This wheel drives the rubber track of a small educational robot. Its datum is the wheel's mid-plane, on the axis.

- The motor's mounting face lies 14.1 mm inboard. From it stands a 4 mm shaft, 9 mm long, 3.5 mm across its flat, with an M2.5 thread in its end.
- The track needs 90 teeth at 57.7 mm over the tips. Its own teeth are 8 mm wide and 0.5 mm high.
- Guide lugs on the track run on both sides of the wheel, 8.6 mm apart, and reach 3.5 mm inward from the tips of its teeth.
- Torque reaches 0.2 N m for short times, at up to 200 rpm.
- Pupils take the wheel off with a screwdriver, and bolt things to it on an 8 mm grid of M4 holes.
- It runs indoors, dry, with dust.
- Yearly need: 40,000.

Ninety fine teeth, a shaped bore and 40,000 pieces a year call for moulding. Acetal keeps its size and wears well when dry.

The rim is 8 mm wide, which leaves 0.3 mm to the lugs on each side. Teeth are 0.7 mm deep, so the track's 0.5 mm teeth don't bottom. Behind them the rim is 2 mm thick on a 2 mm web, with a ring at each of 24 grid points; this avoids a solid disc, which would sink. The rings are 8.3 mm across and run into one another, so 3.8 mm of acetal still stands between neighbouring holes. It may sink slightly there, where nothing runs.

The four outermost rings lie 24 mm from the axis. A 7.6 mm screw head there would reach out to 27.8 mm, but the lugs come in to 25.35 mm. So the 2 mm web closes these four, and no screw passes through them. The other 20 are open: heads there reach 21.7 mm at most, and clear the lugs.

A 9 mm hub reaches inboard and stops 1.1 mm short of the motor. Its D bore has 0.05 mm of play and a 0.5 mm lead-in, and takes 7.9 mm of the shaft. At 0.2 N m the edge of the flat presses with 3 × 200 / (1.32² × 7.4) = 46 MPa, against a yield of about 65. That is enough, but not for much more torque.

A central screw, its head sunk 3 mm, pulls the bore's floor onto the shaft's end.

The model, in CadQuery:

```python
"""Drive wheel."""

from math import cos, radians, sin, sqrt, tan
import cadquery as cq

GRID = 8
HOLE = 4.2
TOOTH_DEPTH = 0.7
LARGE_TEETH = 90
LARGE_R = 28.85
WHEEL_W = 8
WHEEL_WEB = 2
WHEEL_RIM = 2
WHEEL_BOSS = 8.3
HUB_L = 9
HUB_SEAT = 3  # depth of the centre screw's head
BUSH_L = 4.1
BUSH_FLANGE = 1
AXLE_SPACER_L = 6
LEAD_IN, HUB_PLAY = 0.5, 0.05  # chamfer at the mouth of a bore, and the play of the motor's shaft in its hub
PLATE_T = 3
ANGLE_HOLES = (6, 14, 22)
U_CENTRE = 14
BEAM_L = 96
PIVOT_X = BEAM_L / 2 + U_CENTRE + GRID
PLATE_X = PIVOT_X + ANGLE_HOLES[1]
WHEEL_X = PLATE_X + PLATE_T + AXLE_SPACER_L + BUSH_FLANGE + BUSH_L
SHAFT_D = 4
SHAFT_FLAT = 3.5
MOTOR_SHAFT_L = 9


def polar(r, angle):
    return r * cos(radians(angle)), r * sin(radians(angle))


def boss(x, y, d, z0, z1, draft=1):
    """A round boss or core pin of diameter d at z0, which narrows toward z1."""
    h = abs(z1 - z0)
    return cq.Solid.makeCone(d / 2, d / 2 - h * tan(radians(draft)), h, cq.Vector(x, y, z0), cq.Vector(0, 0, z1 - z0))


def wheel_holes(reach):
    return [(i * GRID, j * GRID) for i in range(-reach, reach + 1) for j in range(-reach, reach + 1) if 0 < abs(i) + abs(j) <= reach]


def wheel_disc(teeth, radius, reach, hub_d):
    """A toothed rim on a thin web, with a ring round each grid hole."""
    step = 360 / teeth
    flanks = ((radius, -0.14), (radius, 0.14), (radius - TOOTH_DEPTH, 0.32), (radius - TOOTH_DEPTH, 0.68))
    disc = (
        cq.Workplane("XY")
        .polyline([polar(r, (k + f) * step) for k in range(teeth) for r, f in flanks])
        .close()
        .pushPoints(wheel_holes(reach))
        .circle(HOLE / 2)
        .extrude(WHEEL_W / 2, both=True)
    )
    pockets = (
        cq.Sketch()
        .circle(radius - TOOTH_DEPTH - WHEEL_RIM)
        .push(wheel_holes(reach))
        .circle(WHEEL_BOSS / 2, mode="s")
        .reset()
        .circle(hub_d / 2, mode="s")
        .clean()
        .vertices()
        .fillet(0.4)
        .reset()
    )
    pocket = cq.Workplane("XY").workplane(offset=WHEEL_WEB / 2).placeSketch(pockets).extrude(WHEEL_W)
    return disc.cut(pocket).cut(pocket.mirror("XY"))


def d_section(plane, d, across):
    flat = across - d / 2
    half = sqrt((d / 2) ** 2 - flat**2)
    return plane.moveTo(flat, -half).lineTo(flat, half).threePointArc((-d / 2, 0), (flat, -half)).close()


HUB_FLOOR = PLATE_X + MOTOR_SHAFT_L - WHEEL_X

# the web closes the outermost holes, where a screw's head would strike the track's lugs
plugs = (
    cq.Workplane("XY")
    .workplane(offset=-WHEEL_WEB / 2)
    .polarArray(3 * GRID, 0, 360, 4)
    .circle(HOLE / 2 + 0.3)
    .extrude(WHEEL_WEB)
)
bore = d_section(cq.Workplane("XY").workplane(offset=HUB_FLOOR), SHAFT_D + HUB_PLAY, SHAFT_FLAT + HUB_PLAY).extrude(-HUB_L)

wheel = (
    wheel_disc(LARGE_TEETH, LARGE_R, 3, WHEEL_BOSS)
    .union(plugs)
    .union(cq.Workplane(obj=boss(0, 0, GRID, -WHEEL_W / 2, -WHEEL_W / 2 - HUB_L)))
    .cut(bore)
)
wheel = wheel.faces("<Z").wires(cq.selectors.LengthNthSelector(0)).edges().chamfer(LEAD_IN)

result = wheel.faces(">Z").workplane(origin=(0, 0, 0)).cboreHole(2.7, 5.4, HUB_SEAT)
```
